Six of these feet stand along the base rails of a 1,300 kg injection moulding machine, and each joins a levelling mount to the side of its hollow rail. The rail's outer wall is flat from 56 to 114 mm above the floor; the mount's M16 stud stands 42 mm out from that wall and reaches 95 mm high, with a pad 28 mm high and a levelling nut of 15 mm below the part and a lock nut above it. Allow 4.3 kN upward at the stud, as if three feet carried the whole machine, on a workshop floor that may be oily; 1,800 are needed a year.

The foot is a short cantilever: 4.3 kN acts 42 mm out from the rail. I fold it from 8 mm S235 plate into a channel 100 mm wide and weld it to the rail. Laser cutting and two bends need no special tools, and the steel welds readily.

- **Flanges up, 69 mm high.** Counting only the 58 mm of them that lies on the rail's flat wall, the root sees 4,300 N x 42 mm / (2 x 8 x 58²/6) mm³, about 20 N/mm². A flat plate of the same width would see about 170.
- **Top at 114 mm.** The flanges end where the rail's flat wall ends, so the weld has a flat face to run on.
- **Sloping ends.** From 15 mm out, the flanges fall to 42 mm high at the tip, because the bending moment fades towards the stud.
- **Underside at 45 mm.** That lets the levelling nut stand 2 mm clear of the pad.
- **One 17.5 mm hole** takes the stud. The open top lets a spanner onto the lock nut.

It is painted after welding.

The model, in OpenSCAD:

```openscad
// Foot bracket. z = 0 is its underside, 45 above the floor; x = 0 is the rail's outer wall.

$fn = 96;

eps = 0.01;

CLEAR_16 = 17.5;  // ISO 273

FRAME_Z = 120;
FOOT_Z = 45;
FOOT_T = 8;
FOOT_W = 100;
FOOT_L = 85;
FOOT_OUT = 42;

height = FRAME_Z - FOOT_Z - 6;
bend_in = 1.5 * FOOT_T;
bend_out = bend_in + FOOT_T;

// Area between the legs' faces, with bends of radius r at the bottom.
module trough(r, top) {
    y = FOOT_W / 2 - bend_out;
    hull() {
        for (side = [-1, 1])
            translate([side * y, bend_out]) circle(r);
        translate([-y - r, bend_out]) square([2 * (y + r), top - bend_out]);
    }
}

// Sheet bent with an inside radius of 1.5 thicknesses.
module folded() {
    rotate([90, 0, 90])
        linear_extrude(FOOT_L)
            difference() {
                trough(bend_out, height);
                trough(bend_in, height + 1);
            }
}

// Slope along the top of both legs, from (15, height) to (FOOT_L, 42).
module slope_cut() {
    over = 1;
    rise = over * (height - 42) / (FOOT_L - 15);
    rotate([90, 0, 0])
        linear_extrude(2 * FOOT_W, center = true)
            polygon([
                [15 - over, height + rise],
                [FOOT_L + over, 42 - rise],
                [FOOT_L + over, height + rise]
            ]);
}

difference() {
    folded();
    slope_cut();
    translate([FOOT_OUT, 0, -eps])
        cylinder(d = CLEAR_16, h = FOOT_T + 2 * eps);
}
```
